Soldering fumes rise into a hood inside a machine guard. This part leads them up through the roof to the works' extraction.

Heights from the hood's flat top, all on one vertical axis:
- Hood: 130 mm square top, about 0.5 kg, hung from this part. Its opening is cut to the part's bore.
- Mounting flange: 413 to 418 mm, with a 115.4 mm hole; it carries everything.
- Plastic roof: 418 to 423, hole 120 mm.
- Cover ring: 423 to 425, hole 116 mm. The part stands 2 to 6 mm proud of it.

It also needs:
- An airway of at least 100 mm, smooth inside.
- Resistance to warm flux fumes, and to wiping with solvent.
- Airtight, permanent joints to hood and flange.

We build 20 a year.

Flux residue attacks plain steel and would creep under paint, so the tube is stainless 304, left bare. At 20 a year it is a laser-cut blank, rolled and welded along one seam.

The flange's hole sets the outside at 115 mm, with 0.2 mm all round for the weld. That also leaves 2.5 mm to the plastic roof.

A 1 mm wall gives a 113 mm bore, well over the airway asked for. The tube weighs π x 114 x 1 x 429 mm³ x 7.9 g/cm³ = 1.2 kg. Hood and tube together hang less than 2 kg on the flange, so a thicker wall would add only weight.

The length is 429 mm, from the hood's top to 4 mm above the ring. The ends are plain and square; hood and flange bring all the holes and folds.

The part in FreeCAD (millimetres):

```python
"""Duct."""

import FreeCAD as App
import Part
from FreeCAD import Vector

DUCT_D = 115
DUCT_T = 1
DUCT_Z = (1207, 1636)

length = DUCT_Z[1] - DUCT_Z[0]
outer = Part.makeCylinder(DUCT_D / 2, length)
bore = Part.makeCylinder(DUCT_D / 2 - DUCT_T, length)

result = outer.cut(bore)
Part.show(result)
```
